The rear axle of a small indoor vehicle rocks about one lengthwise bolt so that all four wheels keep the floor. We need the bearing between axle and bolt, 20 a year.

- Axle: a steel box beam, 30 mm wide along the bolt, walls 3 mm, with a reamed 16 mm hole through both walls.
- Bolt: hardened shoulder screw, 12 mm, held in two lugs whose inner faces are 40 mm apart, centred on the beam.
- Motion: 1.8 degrees each way, now and then.
- Load: 600 N across the bolt. When the vehicle turns on the spot, its wheels also twist the axle about the vertical with up to 60 N m.
- The axle must not shift noticeably between the lugs.
- No regular greasing; dust from floors.

The twist matters more than the weight. Spread along a bush of length L it presses with 6M/(dL²), so length counts twice. I therefore run the bush past the beam to almost the full gap between the lugs: 39.2 mm, with 0.4 mm free at each end. The pressure is 6 × 60,000 / (12.1 × 39.2²) = 19 MPa; the weight alone gives 600 / (12.1 × 39.2) = 1.3 MPa. Its end faces then also locate the axle.

Phosphor bronze bears that at a slow, rare rocking motion against a hardened bolt. It is no metal to run dry, so the bolt is greased once, at assembly; that lasts, as 1.8 degrees slides the bore only 0.2 mm. The bush is turned, and its bore reamed to 12.1 mm after it is pressed in. The press fit closes the bore by about 0.07 mm inside the two walls; left so, the bolt would bear on two narrow bands there and not on the full length. The outside is 16.08 mm, a press fit in both thin walls, and each end tapers to 15 mm over 1 mm so that it starts straight in the first wall and finds the second.

The part in CadQuery (millimetres):

```python
"""Pivot bush."""

import cadquery as cq

TUBE = 40
PIVOT_BUSH = 16


def turned(profile):
    """Revolves a profile of (diameter, z) about z."""
    return (
        cq.Workplane("XZ")
        .polyline([(d / 2, z) for d, z in profile])
        .close()
        .revolve(360, (0, 0, 0), (0, 1, 0))
    )


half, bore, seat = TUBE / 2 - 0.4, 12.1, PIVOT_BUSH + 0.08

result = turned([(bore, -half), (15, -half), (seat, 1 - half), (seat, half - 1), (15, half), (bore, half)])
```
